Two steel side plates carry the wheels of a robot's track, and their bored bearing seats must stay in line. This post holds the plates apart and locates one to the other. Two posts are used for each track.

Datum: the inner plate's wheel-side face on the post's axis. The other plate's facing side is at 79 mm. Both plates are 3.04 mm thick and have an 11 mm reamed hole on the axis. The outer plate comes off for service and has to go back in the same place. From outside, there is room for a 16 mm washer and a spanner.

Around the post, the track's lugs pass 38 mm above the axis and a roller turns 42 mm below it. Expect mud and water. Quantity: 2,400 a year.

The post is both spacer and dowel, so its two shoulders and two pilots are what matter. I turn it from 9/16 inch (14.29 mm) hexagon bar in 6061. The flats stay as the bar comes and give a spanner its hold while the screws are tightened.

The shoulders are 79 mm apart. Each pilot is 10.98 mm in diameter for the 11 mm hole and 2.8 mm long. It ends 0.24 mm inside the plate, so a screw's washer clamps the plate and not the post. A 0.5 mm chamfer leads it in.

Each end is tapped M8, 21 mm deep. That allows more than two diameters of thread, which aluminium needs if the screws are to be undone often. The weak spot is the shoulder, only 1.6 mm wide at the flats; its whole area is about 82 mm². The post is anodised with its fits and threads masked.

The model, in CadQuery:

```python
"""Plate post."""

import math

import cadquery as cq

LEAD_IN, DRILL_POINT = 0.5, 1.2
EASY = 0.02
SPAN = 79  # between the two plates of a track
POST_AF, POST_THREAD, POST_HOLE = 14.287, 21, 26  # 9/16 inch hexagon, M8
POST_PILOT = 11  # the posts' ends dowel the two plates together, in reamed holes
SPIGOT_L = 2.8


def tapped_m8(thread, drilled):
    """The room of a blind M8 hole, down from z = 0."""
    return (
        cq.Workplane("XZ")
        .polyline([(0, 0), (4, 0), (4, -thread), (3.4, -thread), (3.4, -drilled), (0, -drilled - DRILL_POINT)])
        .close()
        .revolve(360, (0, 0, 0), (0, 1, 0))
    )


hole = tapped_m8(POST_THREAD, POST_HOLE)
spigots = (
    cq.Workplane("XY", origin=(0, 0, -SPIGOT_L))
    .circle((POST_PILOT - EASY) / 2)
    .extrude(SPAN + 2 * SPIGOT_L)
    .faces("<Z or >Z")
    .edges()
    .chamfer(LEAD_IN)
)
post = (
    cq.Workplane("XY")
    .polygon(6, POST_AF / math.cos(math.pi / 6))
    .extrude(SPAN)
    .union(spigots)
    .cut(hole.translate((0, 0, SPAN + SPIGOT_L)))
    .cut(hole.rotate((0, 0, 0), (1, 0, 0), 180).translate((0, 0, -SPIGOT_L)))
)

result = post
```
